When the load is let off, two tension springs lift the carriage of a shop press, and the upper hook of each hangs on one of these. It reaches forward from the flat web of the rear header beam towards the front beam, 103.5 mm away, with its axis 157 mm from the press's centre and 7 mm above the beams' lower edge. The hook is of 3.8 mm wire, 16.2 mm across inside, hangs midway between the beams and pulls down with 186 to 517 N in each full stroke; it has to go on and come off with both beams in place, 8,000 of these parts are needed a year, and the garage air is damp.

A hook that must slip on with both beams fitted needs a free end, so this is a cantilever from the rear beam: plain round bar, sawn and welded at one end, then powder coated with the header.

The length is 97.5 mm. That leaves a 6 mm gap to the front beam, through which the 3.8 mm wire passes, and the bar still reaches 46 mm beyond the spring's line, so the hook does not work its way off.

At full stroke the weld end sees 517 N × 51.75 mm = 26.8 N·m. In a 12 mm bar that is 26,800 / 170 mm³ = 158 MPa, well under the 355 MPa yield of S355. Yield does not settle a load that comes back with every stroke, though: the stress at the weld swings by (517 − 186) N × 51.75 mm / 170 mm³ = 101 MPa. Even a fillet weld of a poor class, good for 36 MPa at two million cycles, stands that 2,000,000 × (36 / 101)³ = 90,000 times, or 36 full strokes every working day for ten years. A 9 mm bar would see 374 MPa and bend. The hook keeps 4.2 mm of play round the 12 mm bar, so it can swing as the spring changes its lean.

The model, in OpenSCAD:

```openscad
// Spring bar, drawn upright: z = 0 is the end welded to the rear beam, and z runs forward in the press.

$fn = 96;

POST_D = 100;
SLEEVE_L = POST_D + 2.5;  // sleeves through the press's 100 mm uprights, which keep the two header beams apart
HEADER_GAP = SLEEVE_L + 1;  // between the beams as welded; bolting them to the uprights takes up to 1 mm off, which is left undrawn
BAR_D = 12;
BAR_GAP = 6;

module rod(d, z0, z1) {
    translate([0, 0, z0])
        cylinder(d = d, h = z1 - z0);
}

rod(BAR_D, 0, HEADER_GAP - BAR_GAP);
```
